Parcels of up to 80 kg in all stand on this part, the lower floor of a cargo trike's cabinet. It rests on three cross bars 25.4 mm wide, whose middles lie 12.7, 176.6 and 263.5 mm behind a front riser board, and has to fill the space between side panels 684 mm apart and from the riser to a rear bar 276.2 mm behind it, so that nothing small drops through; the first and last bars have screw holes 280 mm to each side of the middle for 4.2 mm screws. The heaviest parcel may put 800 N on a strip 300 mm wide, wet parcels drip on it, and 50 are needed a year.

The longest gap between bars is 138.5 mm from face to face. The load at its middle gives 800 N × 138.5 / 4 = 27.7 N m. In a strip 300 mm wide and 9 mm thick that is 6.8 MPa, low for plywood, with room for bumps. A sheet also spreads the load over several bars and is quieter under parcels than bare metal.

The board is 682.8 by 275 mm, which leaves 0.6 mm at each edge: enough to slide it in, too little to lose anything. The corners have a 3 mm radius.

Four 4.5 mm holes lie 12.1 mm from the front and rear edges, over the two outer bars. The middle bar only supports.

A router cuts outline and holes from one sheet in one set-up. Varnish keeps water out of the faces and edges.

The model, in OpenSCAD:

```openscad
// Floor. It reaches from panel to panel. Drawn from the middle of its front edge,
// 0.6 mm behind the riser, with y rearward and its underside at z = 0.

$fn = 96;
eps = 0.01;

SIDES = [-1, 1];  // the rider's right, then the left
GA16 = 1.52;
CLEAR_4 = 4.5;
CAB_HALF = 345;
CAB_BACK = 550;
TRIM_WALL = 1.5;
PANEL = GA16;
BAR = 25.4;
STEP_Y = 220;
SK_HALF = CAB_HALF - TRIM_WALL - PANEL;
SK_BACK = CAB_BACK - TRIM_WALL - PANEL;
STEP_POST_Y = STEP_Y + BAR / 2;
REAR_POST_Y = SK_BACK - BAR / 2;
MOUNT_YS = [STEP_POST_Y + BAR, REAR_POST_Y - BAR];
PLY = 9;
PLY_PLAY = 0.6;
PLY_SCREW_X = 280;
FLOOR_FRONT = STEP_Y + BAR + PLY_PLAY;
FLOOR_REAR = SK_BACK - BAR - PLY_PLAY;
CORNER_R = 3;

half = SK_HALF;
front = FLOOR_FRONT;
rear = FLOOR_REAR;
screw_ys = MOUNT_YS;

module sheet() {
    difference() {
        linear_extrude(PLY)
            offset(r = CORNER_R) offset(delta = -CORNER_R)
                translate([-(half - PLY_PLAY), 0])
                    square([2 * (half - PLY_PLAY), rear - front]);

        for (s = SIDES, y = screw_ys)
            translate([s * PLY_SCREW_X, y - front, -eps])
                cylinder(d = CLEAR_4, h = PLY + 2 * eps);
    }
}

sheet();
```
